A motor turns a rotor inside a vacuum chamber by magnets, through a fixed wall. Design the carrier for the motor's magnets. Depths are in mm below the wall's lower face, on the motor's axis.

- Six magnets, 15 across and 3 thick, on a 40 circle with alternating poles. They face a like set above the wall, and their faces belong at depth 1.
- Housing: a cavity 66 across down to depth 8, then a 25 hole to the bearing.
- Bearing 6902, bore 15, inner ring 19.2 outside: depths 9.5 to 16.5. The housing holds its outer ring against upward force.
- Motor: 8 mm shaft with a 2 mm key, ending at depth 3.5; its body starts at 19.5.

The magnets pull the carrier up with an estimated 80 N, none of which may reach the motor. The coupling slips at about 1 N m. Speed is 2,000 rpm, in dry air. 300 a year.

The carrier has to turn with the motor but hang on its own bearing. I turn it from stainless 430, which is magnetic and does not rust in room air. The disc is 60 mm across and 6 mm thick. Pockets 3 mm deep leave 3 mm of steel behind the magnets, which closes the magnetic circuit between neighbouring poles. The disc clears the cavity's floor by 1 mm.

Below it, a journal ground to 15.005 mm is pressed into the bearing. A 17.6 mm neck meets the inner ring only. The pull is upwards, so a circlip under the inner ring holds the carrier down. The side of its groove carries 80 / 16 mm² = 5 MPa.

The 8 mm bore and its broached keyway run right through. The carrier can slide along the motor's shaft, so the key passes torque but no pull. The journal ends at depth 19, 0.5 mm above the motor.

The part in OpenSCAD (millimetres):

```openscad
// Drive carrier. Heights are from the bench, upwards; the wall's lower face is at z = MOUNT_Z = 74, so a depth is 74 - z.

$fn = 180;

PAD_Z = 77;
BARRIER = 3;
MOUNT_FLOOR = 66;
MOTOR_Z = 52.5;
CARRIER_R = 30;
MAGNET = [15, 3];
AIR_GAP = 1;
THRUST_Z = 57.5;
THRUST_W = 7;
JOURNAL_R = 15.005 / 2;
DRIVE_GROOVE = [14.3, 1.1];
eps = 0.01;

function polar(r, angle) = [r * cos(angle), r * sin(angle)];

function ring_of(r, count, start = 0) =
    [for (i = [0 : count - 1]) polar(r, start + 360 * i / count)];

MAGNETS = ring_of(20, 6, 30);
MOUNT_Z = PAD_Z - BARRIER;
DRIVE_Z = MOUNT_Z - AIR_GAP;
DRIVE_CARRIER = [
    [7, THRUST_Z - 2.5],
    [JOURNAL_R, THRUST_Z - 2],
    [JOURNAL_R, THRUST_Z + THRUST_W],
    [8.8, THRUST_Z + THRUST_W],
    [8.8, MOUNT_FLOOR + 1],
    [CARRIER_R, MOUNT_FLOOR + 1],
    [CARRIER_R, DRIVE_Z]
];

module turned(profile) {
    rotate_extrude()
        polygon(concat(
            [[0, profile[0][1]]],
            profile,
            [[0, profile[len(profile) - 1][1]]]
        ));
}

module sleeve(outer, bore, length) {
    difference() {
        cylinder(d = outer, h = length);
        translate([0, 0, -eps])
            cylinder(d = bore, h = length + 2 * eps);
    }
}

difference() {
    turned(DRIVE_CARRIER);

    translate([0, 0, MOTOR_Z])
        cylinder(r = 4, h = DRIVE_Z - MOTOR_Z + eps);

    translate([0, 0, THRUST_Z - DRIVE_GROOVE[1]])
        sleeve(16, DRIVE_GROOVE[0], DRIVE_GROOVE[1]);

    // DIN 6885 keyway
    translate([3, -1, MOTOR_Z])
        cube([2, 2, DRIVE_Z - MOTOR_Z + eps]);

    for (p = MAGNETS)
        translate([p[0], p[1], DRIVE_Z - MAGNET[1]])
            cylinder(r = MAGNET[0] / 2 + 0.05, h = MAGNET[1] + eps);
}
```
